A crawler's track is tensioned by pushing its front idler forward with one M6 bolt. Two steel legs hold the idler's axle; this part ties their rear ends together and takes the bolt's push. The datum is the bolt's axis, midway between the legs.

1. Each leg is 3 mm thick and 13 mm deep, centred on the bolt's height. Their outer faces are 47.2 mm apart, between frame plates 48 mm apart.
2. The legs meet this part end-on and are joined to it for good.
3. The bolt passes through freely, and its 10 mm hexagon head bears on the rear face.
4. Reversing at full torque, both runs of the track pull the idler with 262 N each: at most 524 N together.
5. Room: 17 mm above the axis, 24 mm below.

Mud and stones get in. Make 200 a year.

The bar is a beam loaded in the middle by the bolt's head and held at both ends by the legs. It is laser-cut from S235 plate, because it has to be welded to steel legs, and the finished yoke is powder coated.

The leg centres are 44.2 mm apart, so 524 N makes a moment of 524 × 44.2 / 4 = 5,790 N mm. At the hole 11.4 mm of width remains. With 5 mm of thickness the modulus is 47 mm³ and the stress 122 MPa, about half the yield. A 3 mm plate would reach 340 MPa and bend.

The bar is 18 mm high, which leaves a ledge of 2.5 mm above and below each leg for the fillet weld. Its length of 47.2 mm ends flush with the legs and keeps 0.4 mm to each frame plate, so the yoke slides. The hole is 6.6 mm, and the corners have a radius of 2 mm.

CAD program (FreeCAD, mm):

```python
"""Yoke bar."""

import FreeCAD as App
import Part
from FreeCAD import Vector

PLATE = 3
CLEARANCE = {3: 3.4, 4: 4.5, 5: 5.5, 6: 6.6}
FRAME_GAP = 48
SIDE_PLAY = 0.4
YOKE_INSIDE = FRAME_GAP - 2 * (SIDE_PLAY + PLATE)
YOKE_BAR_THICKNESS, YOKE_BAR_HEIGHT = 5, 18

length = YOKE_INSIDE + 2 * PLATE
bar = Part.makeBox(YOKE_BAR_HEIGHT, length, YOKE_BAR_THICKNESS,
                   Vector(-YOKE_BAR_HEIGHT / 2, -length / 2, 0))
corners = [e for e in bar.Edges if abs(e.Vertexes[0].Z - e.Vertexes[1].Z) > 1]
bar = bar.makeFillet(2, corners)
bar = bar.cut(Part.makeCylinder(CLEARANCE[6] / 2, YOKE_BAR_THICKNESS + 2, Vector(0, 0, -1)))

result = bar
Part.show(result)
```
